- Covers the running gear of a mobile robot at the sides and rear; a separate apron closes the nose.
- Datum: floor midway between the drive wheels, x forward, y left, z up.
- Fixed by M5 screws from above onto posts whose tops are at z 175: x -200, 60 and 282 at y ±220, and x -332 at y ±150.
- Casters swivel at x -275 and 314, y ±203, and sweep 102 mm round. Their stems, with M12 nuts, rise to z 182.
- A laser scanner, 94 mm across, dips through the top at x -348, y -244, down to z 155.
- In front the skirt gives way to a second such scanner at x 408, y 234, and to a button panel, 74 mm wide and turned 45°, at x 393, y -221.
- A light strip lies on the top, which must be level at z 178.
- Charging socket behind the rear wall at y 204, z 136; its plug needs a 34 mm hole.
- Hands must reach brake knobs at x 229, y ±281, z 102 from the front.
- Comes off astern for service. Robot at most 720 mm wide. Wiped daily, lit by UV-C. 300 a year.

A shell this large at 300 a year suits pressure forming: 5 mm ABS sheet over one tool, then a router. Forming stretches 0.57 m² of sheet to 0.94 m², which leaves 3 mm on average. The walls lean 3.5° so that it leaves the tool. Paint keeps the UV off the plastic.

The casters set the width. They sweep out to 203 + 102 = 305 mm, and the inside at the lower edge is at 319 mm, which makes the skirt 644 mm wide. It ends 52 mm above the floor.

It is a U, open in front, so that it can be drawn off astern. The rear scanner must come off first, as it reaches 20 mm below the top's underside; then the skirt is lifted over the casters' stems, which stand 7 mm above that underside. From x 246 on, the walls are cut away up to z 146, which opens the way to the brake knobs. The top is a ledge, flat over 98 mm beside the chassis, for the light strip. A round bay in it leaves the scanner at least 5 mm.

ABS grows more than the steel below: over the 614 mm between the end screws, about 0.8 mm for 20 K. So the M5 screws get 6.5 mm holes.

The part in CadQuery (millimetres):

```python
"""Skirt."""

from math import cos, radians, sin, tan
import cadquery as cq

SIDES = (1, -1)  # left, right
WALL = 3  # formed ABS
DRAFT = 3.5
RUN_OUT = 15  # the forms run on below the trimmed edge
SKIRT_LOW, SKIRT_TOP, COVER_LOW = 52, 178, 210  # the scanners look out between skirt and covers
REAR_SCANNER = (-348, -244)
SKIRT_HALF, SKIRT_REAR, SKIRT_FRONT, SKIRT_CORNER, SKIRT_NOSE_R = 322, -436, 480, 90, 230
LEDGE_HALF, LEDGE_REAR = 208, -322  # inner edge of the skirt's top
ARCH_X, ARCH_TOP, ARCH_R = 246, 146, 24
SKIRT_END_LEFT, SKIRT_END_RIGHT = 345, 378
INLET_Y = 204
INLET_Z = 136
INLET_HOLE = 34
COVER_HOLE = 6.5  # roomy for M5: the covers grow more than the frame
SKIRT_SCREWS = [(x, s * 220) for x in (-200, 60, 282) for s in SIDES] + [(-332, s * 150) for s in SIDES]  # behind the light band
CASTER_FRONT = 314
CASTER_REAR = -275
CASTER_Y = 203


def drawn_in(z, inset, low=COVER_LOW):
    """How far a drafted wall stands inside its lower edge at height z."""
    return (z - low) * tan(radians(DRAFT)) + inset / cos(radians(DRAFT))


def skirt_form(inset, low):
    step = drawn_in(low, inset, SKIRT_LOW)
    plan = (
        cq.Sketch()
        .rect(SKIRT_FRONT - SKIRT_REAR - 2 * step, 2 * (SKIRT_HALF - step))
        .vertices("<X")
        .fillet(SKIRT_CORNER - step)
        .reset()
        .vertices(">X")
        .fillet(SKIRT_NOSE_R - step)
        .reset()
    )
    return (
        cq.Workplane("XY", origin=((SKIRT_FRONT + SKIRT_REAR) / 2, 0, low))
        .placeSketch(plan)
        .extrude(SKIRT_TOP - inset - low, taper=DRAFT)
        .faces(">Z")
        .edges()
        .fillet(9 - inset)
    )


def rear_wall(x, y, z, low):
    """The outside of a drafted rear wall whose lower edge lies at x and low."""
    return cq.Plane((x + drawn_in(z, 0, low), y, z), (0, 1, 0), (-cos(radians(DRAFT)), 0, sin(radians(DRAFT))))


INLET_SEAT = rear_wall(SKIRT_REAR, INLET_Y, INLET_Z, SKIRT_LOW)


def skirt_opening(low, height):
    """What is cut out of the skirt's top: the chassis, the rear scanner and the open front."""
    plane = cq.Workplane("XY", origin=(0, 0, low))
    chassis = (
        plane.polyline([
            (LEDGE_REAR, LEDGE_HALF), (LEDGE_REAR, -LEDGE_HALF), (SKIRT_END_RIGHT - 50, -LEDGE_HALF), (SKIRT_END_RIGHT + 30, -340),
            (520, -340), (520, 340), (SKIRT_END_LEFT, 340), (SKIRT_END_LEFT, LEDGE_HALF),
        ])
        .close()
        .extrude(height)
        .edges(cq.selectors.NearestToPointSelector((LEDGE_REAR, LEDGE_HALF, low + height / 2)))
        .fillet(8)
    )
    scanner = plane.pushPoints([REAR_SCANNER]).circle(52).extrude(height)
    web = (
        plane.polyline([REAR_SCANNER, (CASTER_REAR, -CASTER_Y - 10), (LEDGE_REAR, 40 - LEDGE_HALF)])
        .close()
        .extrude(height)
    )
    casters = (
        plane.pushPoints([(x, s * CASTER_Y) for x in (CASTER_FRONT, CASTER_REAR) for s in SIDES])
        .circle(18)  # round the casters' nuts
        .extrude(height)
    )
    return chassis.union(scanner).union(web).union(casters)


def wheel_arch():
    return (
        cq.Workplane("XY", origin=(ARCH_X + 200, 0, ARCH_TOP - 100))
        .box(400, 800, 200)
        .edges("|Y")
        .fillet(ARCH_R)
    )


skirt = (
    skirt_form(0, SKIRT_LOW)
    .cut(skirt_form(WALL, SKIRT_LOW - RUN_OUT))
    .cut(skirt_opening(ARCH_TOP - 5, 60))
    .cut(wheel_arch())
    .cut(cq.Workplane(INLET_SEAT).circle(INLET_HOLE / 2).extrude(5, both=True))
)
screw_holes = (
    cq.Workplane("XY", origin=(0, 0, SKIRT_TOP))
    .pushPoints(SKIRT_SCREWS)
    .circle(COVER_HOLE / 2)
    .extrude(-6)
)

result = skirt.cut(screw_holes)
```
